On top of a robot vacuum a spinning laser scanner looks out through a ring-shaped window, and this part roofs it over. With the window's top face as datum, the ring is 74 mm across and has a bead 75.8 mm across whose underside is 2.5 mm down. The scanner's head ends 0.5 mm below the datum, and its view begins 6.5 mm below. A trim disc of 62 mm diameter and 1.5 mm thickness lies flush in the part's top. The robot's height limit is 5 mm above the datum. If the robot wedges itself under furniture, its wheels can push this part sideways with 30 N. Annual quantity: 200,000.

The cap must go on without screws, since the scanner fills the space beneath. I mould it in PC-ABS, which is tough enough for a snap fit and for furniture edges.

It is 80 mm across, so it overhangs the window by 3 mm and takes the scrapes. The skirt hangs 6 mm below the datum, just above the laser's view. Inside it, a bead of 75 mm diameter snaps under the window's 75.8 mm bead. That stretches the skirt by 0.4 / 37.5, about 1.1 %. The mould's core is 76 mm across above the bead, so stripping it out without slides stretches the skirt by 0.5 / 37.5, about 1.3 %, which PC-ABS takes. For that the bead's upper face must push the skirt outward. If it rose only 0.1 mm over its 0.5 mm width, about 11° from flat, it would lock on the core and shear. So the bead's crest lies 3 mm below the datum, which slopes that face at 45°. It still catches the window's bead, once the cap has lifted by 0.1 mm.

A step inside rests on the window's top face, so a press from above goes into the ring. The roof is 1.7 mm thick and clears the spinning head by 2.3 mm. The recess for the disc is 63.6 mm across and 1.5 mm deep. The top is 5 mm above the datum, with a 1.5 mm rounded edge.

The part in CadQuery (millimetres):

```python
"""Turret cap. z = 0 is the floor that the robot stands on, 98.5 below the window's top face."""

import cadquery as cq

ROBOT_H = 103.5
BAND_D = 74
CAP_D = 80
CAP_Z = 92.5
DISC_D = 62

r, bore, dish = CAP_D / 2, BAND_D / 2 + 1, DISC_D / 2 + 0.8

result = (
    cq.Workplane("XZ")
    .polyline([
        (0, ROBOT_H - 1.5),
        (dish, ROBOT_H - 1.5),
        (dish, ROBOT_H),
        (r - 0.2, ROBOT_H),
        (r, CAP_Z),
        (bore, CAP_Z),
        (bore - 0.45, CAP_Z + 2.6),
        (bore - 0.5, CAP_Z + 3),
        (bore, CAP_Z + 3.5),  # 45 degrees, to strip off the core
        (bore - 0.1, CAP_Z + 6),
        (bore - 1.5, CAP_Z + 6),
        (bore - 1.7, ROBOT_H - 3.2),
        (0, ROBOT_H - 3.2),
    ])
    .close()
    .revolve(360, (0, 0), (0, 1))
    .faces(">Z")
    .edges(cq.selectors.RadiusNthSelector(-1))
    .fillet(1.5)
)
```
